A small quadcopter needs a removable guard over the two ducts on each side, to keep a flat hand and furniture off the blades; 200,000 are needed a year. The duct axes are 59 mm apart, and each duct lip is 60.4 mm across. Taking the lip's top as zero, square ledges 3.8 mm wide face down at -1.1 mm, 10° and 106° round from straight outboard, toward each duct's free end. Between the ducts lies a land at -1.2 mm, 1.1 mm thick, with two 1.9 mm holes 5.5 and 9 mm outboard of the line through the axes. The 48 mm propellers reach up to the lip's plane and need free air, the fuselage closes the inboard side, and the 78 g aircraft may fall 1.5 m onto the guard.

The guard must stop a hand yet leave the air free, so it is a thin web: per duct, one ring of 18.4 mm radius and four spokes, all 1.1 mm wide and 1.45 mm deep. The web is domed to 6.3 mm above the lip, which puts the ring's underside 2.8 mm over the blades' plane. It stops a flat hand but not a finger: the widest openings pass one 17 mm thick, so the pack and the instructions must warn to keep fingers away while the propellers turn.

Injection-moulded PA6-GF30 keeps such slim bars stiff. Joints are rounded in plan, by 0.9 mm at the ring, 2.2 mm at the centre and 0.5 mm where the spokes meet the rim and the bridge between the ducts, because glass-filled nylon cracks from sharp corners. The spokes' outer ends bend as hard as their inner ones, and the three at the rim, cut flat underneath to clear the lip, are only about 1.2 mm deep there, so they can least bear a sharp corner. The rim and the bridge run on a little past their last spokes, to carry the rounding.

A 1.5 m fall brings 1.15 J. The spokes take up only about 0.07 J before the web, bent 5.5 mm at its centre, comes down on the propeller's hub, 0.6 mm below the lip's plane. That strains them by about 2.7%, and by about 3.5% where they thin at the rim. Dry PA6-GF30 breaks at about 3.5%, so the spokes may crack there, and guard and propellers need a drop test before the mould is cut.

One piece covers both ducts, and the rim is left out along the fuselage. Four clips, 7 mm wide, carry barbs that reach 0.9 mm under the ledges. A notch in the rim above each barb lets the mould form it without a slide. The rim's skirt, 0.1 mm outside the lip, takes knocks from outboard, front and rear. Two 1.6 mm pins enter the land's holes with 0.15 mm of play all round, and keep the guard from being pulled outboard. The clips are short and stiff, so the force to snap them on and off needs a test.

The model, in CadQuery:

```python
"""Cage. Covers the two ducts of one side; its origin lies midway between their axes, 20 mm below the lip's top, and +x points outboard.

The x of pins, slot and saddle end is counted from the aircraft's centre line, 39 mm inboard of the origin.
"""

import math
import cadquery as cq

ROTOR_X, ROTOR_Y = 39, 29.5
RING_R = 30.2
RING_TOP = 20
SADDLE_END = 50
CAGE_TOP, CAGE_RIM_Z = 26.3, 21
CAGE_T, CAGE_BAR, CAGE_BAR_H, CAGE_RING_R = 1.1, 1.1, 1.45, 18.4
CAGE_RIM_IN, CAGE_RIM_OUT, CAGE_SKIRT_Z = 29.6, 31, 19.1
SPOKE_ANGLES, SADDLE_ANGLE = (-120, -36, 53, 91), 80
SPOKE_ROOTS, ROOT_R = (CAGE_RIM_IN, CAGE_RIM_IN, CAGE_RIM_IN, 28.05), 0.5  # where each spoke runs into the rim, or the last into the bridge, and the rounding there
CLIP_ANGLES, CLIP_W, CLIP_T, CLIP_Z, CLIP_BARB = (-106, -10), 7, 1, 17, 0.9
BARB_W, CATCH_Z = 3, 19
CAGE_PINS, CAGE_PIN_D = (44.5, 48), 1.6
CAGE_SLOT = (40, 43.2, 1)  # between the two rims: from x, to x, width


def lean(height, angle):
    return height * math.tan(math.radians(angle))


def polar(r, angle):
    return r * math.cos(math.radians(angle)), r * math.sin(math.radians(angle))


def spun(body, angle):
    """The body, turned about z."""
    return body.rotate((0, 0, 0), (0, 0, 1), angle)


def block(x0, x1, y0, y1, start, end):
    """A box between those limits."""
    return cq.Workplane("XY").box(x1 - x0, y1 - y0, end - start, centered=False).translate((x0, y0, start))


def across(points, x0, x1):
    """A side profile of (y, z) points, drawn out from x0 to x1."""
    return cq.Workplane("YZ", origin=(x0, 0, 0)).polyline(points).close().extrude(x1 - x0)


def turned(*points):
    """A body about z, from its (r, z) corners."""
    return cq.Workplane("XZ").polyline(points).close().revolve(360, (0, 0, 0), (0, 1, 0))


def dome():
    """The spherical shell that the cage's bars lie in, about one motor's axis."""
    reach = CAGE_RIM_IN + 0.4
    radius = (reach ** 2 + (CAGE_TOP - CAGE_RIM_Z) ** 2) / (2 * (CAGE_TOP - CAGE_RIM_Z))

    def arc(down):
        return [(r, CAGE_TOP - down - radius + math.sqrt(radius ** 2 - r ** 2)) for r in (0, reach / 2, reach)]

    upper, lower = arc(0), arc(CAGE_BAR_H)
    shell = (
        cq.Workplane("XZ")
        .moveTo(*upper[0])
        .threePointArc(upper[1], upper[2])
        .lineTo(*lower[2])
        .threePointArc(lower[1], lower[0])
        .close()
        .revolve(360, (0, 0, 0), (0, 1, 0))
    )
    return spun(shell, 170)


def sector_of(start, end, z0, z1):
    """A wedge about z between two angles."""
    points = [(0, 0), *[polar(50, start + (end - start) * k / 4) for k in range(5)]]
    return cq.Workplane("XY", origin=(0, 0, z0)).polyline(points).close().extrude(z1 - z0)


def cage_clip():
    """Hangs outside the duct; its barb hooks under the lip."""
    inner, hook, tip = RING_R + 0.15, CATCH_Z - 0.15, RING_R - CLIP_BARB
    barb = spun(
        turned((inner + 0.2, hook), (tip, hook), (tip, hook - 0.5), (inner + 0.2, CLIP_Z + 0.1)), 180
    ).intersect(block(20, 40, -BARB_W / 2, BARB_W / 2, 10, 30))
    clip = spun(
        turned(
            (inner, RING_TOP + 0.95),
            (inner, CLIP_Z),
            (inner + CLIP_T - 0.07, CLIP_Z),
            (inner + CLIP_T, RING_TOP + 0.3),
            (inner + CLIP_T - 0.02, RING_TOP + 0.95),
        ),
        180,
    )
    outline = [
        (-CLIP_W / 2, RING_TOP + 1),
        (-CLIP_W / 2, CLIP_Z + 1.2),
        (1.3 - CLIP_W / 2, CLIP_Z - 0.5),
        (CLIP_W / 2 - 1.3, CLIP_Z - 0.5),
        (CLIP_W / 2, CLIP_Z + 1.2),
        (CLIP_W / 2, RING_TOP + 1),
    ]
    return clip.intersect(across(outline, 20, 40)).union(barb)


def barb_window(reach=RING_R + 0.12):
    # a notch in the rim, through which the mould forms the barb
    bottom, top = CATCH_Z - 0.35, 30
    low = BARB_W / 2 + 0.15
    high = low + lean(top - bottom, 3)
    disc = cq.Workplane("XY", origin=(0, 0, bottom)).circle(reach).extrude(RING_TOP + 2 - bottom)
    return spun(disc, 180).intersect(across([(-low, bottom), (low, bottom), (high, top), (-high, top)], 28, 40))


rim_top = RING_TOP + CAGE_T

bars = cq.Sketch().circle(CAGE_RING_R + CAGE_BAR / 2).circle(CAGE_RING_R - CAGE_BAR / 2, mode="s")
for angle, root in zip(SPOKE_ANGLES, SPOKE_ROOTS):
    spoke = cq.Location((0, 0, 0), (0, 0, 1), angle)
    bars.push([spoke * cq.Location((CAGE_RIM_OUT / 2, 0, 0))]).rect(CAGE_RIM_OUT, CAGE_BAR).reset()
    # a wider foot, sunk in the rim or the bridge
    bars.push([spoke * cq.Location(((root + CAGE_RIM_OUT) / 2, 0, 0))]).rect(CAGE_RIM_OUT - root, 2 * CAGE_BAR).reset()
bars.clean()
bars.vertices().filter(lambda v: abs(math.hypot(v.X, v.Y) - CAGE_RING_R) < 1).fillet(0.9).reset()
bars.vertices().filter(lambda v: math.hypot(v.X, v.Y) < 3).fillet(2.2).reset()
for angle, root in zip(SPOKE_ANGLES, SPOKE_ROOTS):
    x, y = polar(root, angle)
    bars.vertices().filter(lambda v: math.hypot(v.X - x, v.Y - y) < 0.75 * CAGE_BAR).fillet(ROOT_R).reset()
web = cq.Workplane("XY", origin=(0, 0, RING_TOP + 0.05)).placeSketch(bars).extrude(8).intersect(dome())

rim = spun(
    turned(
        (CAGE_RIM_IN, RING_TOP),
        (CAGE_RIM_IN, rim_top),
        (CAGE_RIM_OUT - 0.4, rim_top),
        (CAGE_RIM_OUT, rim_top - 0.4),
        (CAGE_RIM_OUT, CAGE_SKIRT_Z),
        (RING_R + 0.1, CAGE_SKIRT_Z),
        (RING_R + 0.1, RING_TOP),
    ),
    170,
)
rim = rim.intersect(sector_of(SPOKE_ANGLES[0] - 2.4, SADDLE_ANGLE, 0, 30))  # ends just past the first spoke's foot
rim = rim.cut(block(-40, 40, ROTOR_Y - 5, 40, 0, RING_TOP))
for angle in CLIP_ANGLES:
    rim = rim.cut(spun(barb_window(), angle))

front = rim.union(web)
for angle in CLIP_ANGLES:
    front = front.union(spun(cage_clip(), angle))
front = front.translate((0, -ROTOR_Y, 0)).intersect(block(-40, 40, -70, -0.2, 0, 40))

# the bridge: joins the two rims, and takes the last spokes' feet
bridge = block(-2.3, SADDLE_END - ROTOR_X + 0.5, -1.5, 1.5, RING_TOP - 0.1, rim_top + 0.2).edges("|Z").fillet(0.6)
cage = bridge.union(front).union(front.mirror("XZ"))

start, end, width = CAGE_SLOT
cage = cage.cut(
    block(start - ROTOR_X, end - ROTOR_X, -width / 2, width / 2, RING_TOP - 1, rim_top + 1).edges("|Z").fillet(0.4)
)

for x in CAGE_PINS:
    pin = (
        cq.Workplane("XY", origin=(x - ROTOR_X, 0, CLIP_Z))
        .circle(CAGE_PIN_D / 2)
        .extrude(RING_TOP - CLIP_Z)
        .faces("<Z")
        .chamfer(0.3)
    )
    cage = cage.union(pin)

result = cage
```
